- Carries the machine's legal data: maker, type, serial number, year, voltage, phases, frequency, current, power and mass.
- Sits on the flat painted side wall of a control cabinet, centred 50 mm above the wall's middle.
- Free field there: 130 mm high and 90 mm wide, between a switch opening below and ventilation louvres above.
- It must stay readable for the machine's life, with lettering at least 2 mm high.
- The wall has wiring behind it, so nothing may pass through.
- Wiped with workshop cleaners. Hands brush over it.
- One per machine, 800 a year.

Ten items in 2 mm lettering fit on about ten lines at 3 mm pitch, which takes 30 mm. I make the plate 35 mm high and 50 mm wide, well inside the free field.

Aluminium does not rust or fade and stands cleaners better than a paper label. A thickness of 0.46 mm keeps it flat on the wall and leaves hardly any edge to catch.

Nothing may pass through the wall, so the plate is glued and has no holes. The corners have a 2 mm radius, because a sharp corner would scratch hands and lift first. The blanks are laser-cut, which needs no tool at this number, and then tumbled to take the burr off. The data are then laser-engraved into the flat face, because printed ink can wear off under cleaners and hands.

The model, in CadQuery:

```python
"""Rating plate."""

import cadquery as cq

G26 = 0.46
RATING_PLATE = (50, 35)

result = (
    cq.Workplane("XY")
    .rect(*RATING_PLATE)
    .extrude(G26)
    .edges("|Z")
    .fillet(2)
)
```
